Four keys in a row, 14 mm apart, must pass a finger's push from a thin foil to four switches on a circuit board in a robotic mower, of which 50,000 are built a year. Taking the lid's face under the part as datum, the foil lies 5.55 mm above it, the switch caps lie 7.3 mm below it on a board tilted 6.5° to that face, and the lid is open over 16.4 × 58.4 mm between them. A fence of 24.5 × 64.5 mm at its foot surrounds the part, a frame 1.55 mm above the lid keeps its border down, and the keys must return by themselves from frost to summer heat.

The keys need their own return spring, and silicone stays soft from frost to heat, so one pressed mat does the work of four keys and four springs. The border is 24 × 64 mm and 1.5 mm thick, which leaves 0.05 mm under the frame and 0.2 mm to the fence's foot on each side.

Round the keys the mat thins to a 0.8 mm web, about 2 mm wide, that flexes as a key sinks. Each key is 12 mm square and ends 0.05 mm under the foil. Below it a plunger, 4.5 mm across at its tip, reaches 7.0 mm down through the lid. Because the board is tilted, the plunger's low edge comes 2.25 × sin 6.5° = 0.25 mm closer to the switch than its middle. The middle therefore stops 0.35 mm short, and no switch is pressed at rest.

CAD program (CadQuery, mm):

```python
"""Key mat. Carries the four keys under the foil; z = 0 is the console's top."""

import math
import cadquery as cq

THIN = 2.5  # covers and small mouldings
DRAFT = 1.0
BOARD_T = 1.6
CONSOLE_Z = 212
CONSOLE_KNEE_X = -150  # ahead of this the top falls toward the nose
CONSOLE_SLOPE = 6.5
KEYPAD_X = -228
KEYPAD_FLANGE = (2.5, 1.2)  # width, thickness
KEYPAD_TOP = 0.5  # over the console
FOIL_T = 0.15
MAT = (24, 64, 4)  # length, width, corner
MAT_T = 1.5
KEY_WEB = 0.8
KEY_X = 13
KEY_Y = (-21, -7, 7, 21)
KEY = 12
KEY_ROW = KEY_Y[-1] - KEY_Y[0] + KEY
KEY_BOARD = (-239, 181, 64, 76)
TACT_H = 9.5
KEY_GAP = 0.35  # from the middle of a key's plunger to its switch


def tan(degrees):
    return math.tan(math.radians(degrees))


def cos(degrees):
    return math.cos(math.radians(degrees))


def post(d, root, tip, draft=DRAFT):
    """A round post or core pin of diameter d at its tip, which thickens toward its root."""
    return (
        cq.Workplane("XZ")
        .polyline([(0, root), (d / 2 + abs(tip - root) * tan(draft), root), (d / 2, tip), (0, tip)])
        .close()
        .revolve(360, (0, 0, 0), (0, 1, 0))
    )


def pad(length, width, radius, z0, z1, draft=DRAFT):
    """A rounded block or pocket of that size at z0, which narrows by its draft toward z1."""
    inset = abs(z1 - z0) * tan(draft)
    wide = cq.Sketch().rect(length, width).vertices().fillet(radius)
    narrow = cq.Sketch().rect(length - 2 * inset, width - 2 * inset).vertices().fillet(radius - inset)
    return (
        cq.Workplane("XY")
        .placeSketch(wide.moved(cq.Location((0, 0, z0))), narrow.moved(cq.Location((0, 0, z1))))
        .loft(ruled=True)
    )


MAT_FLOOR = THIN + KEYPAD_FLANGE[1] + MAT_T + 0.05  # the lid lies so far under the console's top
KEYPAD_Z = CONSOLE_Z - (CONSOLE_KNEE_X - KEYPAD_X) * tan(CONSOLE_SLOPE)
FOIL_Z = KEYPAD_TOP - FOIL_T - 0.05  # floor of the panel's sunk field

keys = [(KEY_X, y) for y in KEY_Y]
reach = (KEY_BOARD[1] + BOARD_T + TACT_H + KEY_GAP - KEYPAD_Z - KEY_X * cos(90 - CONSOLE_SLOPE)) / cos(CONSOLE_SLOPE)

mat = (
    pad(*MAT, -MAT_FLOOR, MAT_T - MAT_FLOOR)
    .cut(pad(KEY + 4.4, KEY_ROW + 4.4, 3, MAT_T - MAT_FLOOR, KEY_WEB - MAT_FLOOR))
    .translate((KEY_X, 0, 0))
)
key = pad(KEY, KEY, 2, KEY_WEB - MAT_FLOOR, FOIL_Z - 0.05, 3)
plunger = post(4.5, -MAT_FLOOR, reach, 2)
for x, y in keys:
    mat = mat.union(key.translate((x, y, 0))).union(plunger.translate((x, y, 0)))

result = mat
```
